In our wire saw a sheet-metal bulkhead keeps coolant spray away from the motors and drives. An iron headstock, raw as cast, passes through it, and the gap between them has to be closed after the cabinet has been lowered over the iron.

Heights count from the deck, widths from the machine's middle. The headstock's flanks stand at ±302 mm up to height 411. Above that it follows arcs of radius 112 about (±190, 411) and (0, 661), joined by tangents. The bulkhead's opening runs 8 mm outside this outline, but the two may be out of line by 5 mm. The bulkhead's lower edge hangs 5 mm above the milled deck. From ±434 outward a ledge 2 mm thick lies on the deck, and from ±450 the cabinet's flange closes the gap above it. Gutters cross 22 mm above the deck, from ±324 outward.

Expect splashes of gritty, water-based coolant at 15 to 30 °C. We need 30 a year.

The gap is 8 mm on paper and anything from 3 to 13 in practice, so the seal has to follow the iron and not the bulkhead. I cut it in one piece from 3 mm EPDM sheet, which stands water-based coolant and bends by hand. It is an arch, open at the bottom, so it can be laid round the headstock with the cabinet in place, and is then glued to the bulkhead's wet face.

Its outer edge lies 20 mm outside the iron. That laps the bulkhead by 12 mm, and still by 7 where the gap has grown to 13. The inner edge is cut 1.5 mm small, so it bends aside and lies against the rough casting.

At the deck two feet run out to ±432, just short of the ledge. They are 16 mm high: 5 to close the gap and 11 to glue, and they pass under the gutters.

The feet alone don't close everything. Between their ends and the flange at ±450 the bulkhead still hangs 3 mm above the ledge, which leaves a slot 18 mm long on each side, and coolant can run through it into the bays. So I fill both slots with polyurethane joint sealant, from ±432 to ±450 and down to ledge and deck, once the seal is glued and before the hood goes on. The sealant is struck off flush with the flange, so that the hood still seats.

The part in CadQuery (millimetres):

```python
"""Bulkhead seal. Glued to the bulkhead's wet face, it lies on headstock and deck and keeps the spray from motors and drives.

Drawn flat, with x across from the machine's middle and y up. The deck is at y = 834, and the glued face at z = 0.
"""

import math

import cadquery as cq

LEDGE_Z = 836
SHEET = 2  # the ledge's thickness
DECK_Z = LEDGE_Z - SHEET
BULKHEAD_SEAL = (20, 3)
BULKHEAD_SILL = (5, 16)
BULKHEAD_LIP = 1.5  # its inner edge is cut this much small, and bends aside on the headstock
ROLLER_SPAN = 380
ROLLER_Z = 1245
ROLLER_RISE = 250
TROUGH_Y = 432
HEAD_R = 112


def head_outline(grow, foot):
    """The headstock seen from the front: the rollers' triangle, rounded, on straight flanks."""
    r = HEAD_R + grow
    side = ROLLER_SPAN / 2
    top = ROLLER_Z + ROLLER_RISE
    slope = math.hypot(side, ROLLER_RISE)
    dx, dy = r * ROLLER_RISE / slope, r * side / slope
    return (
        cq.Workplane("XY")
        .moveTo(side + r, foot)
        .lineTo(side + r, ROLLER_Z)
        .tangentArcPoint((side + dx, ROLLER_Z + dy), relative=False)
        .lineTo(dx, top + dy)
        .tangentArcPoint((-dx, top + dy), relative=False)
        .lineTo(-side - dx, ROLLER_Z + dy)
        .tangentArcPoint((-side - r, ROLLER_Z), relative=False)
        .lineTo(-side - r, foot)
        .close()
    )


wide, thick = BULKHEAD_SEAL
# From the sill's ends to the cabinet's flange, joint sealant closes the gap.
sill = (
    cq.Workplane("XY")
    .center(0, DECK_Z + BULKHEAD_SILL[1] / 2)
    .rect(2 * TROUGH_Y, BULKHEAD_SILL[1])
    .extrude(thick)
)
seal = (
    head_outline(wide, DECK_Z)
    .extrude(thick)
    .union(sill)
    .cut(head_outline(-BULKHEAD_LIP, DECK_Z).extrude(thick))
)

result = seal
```
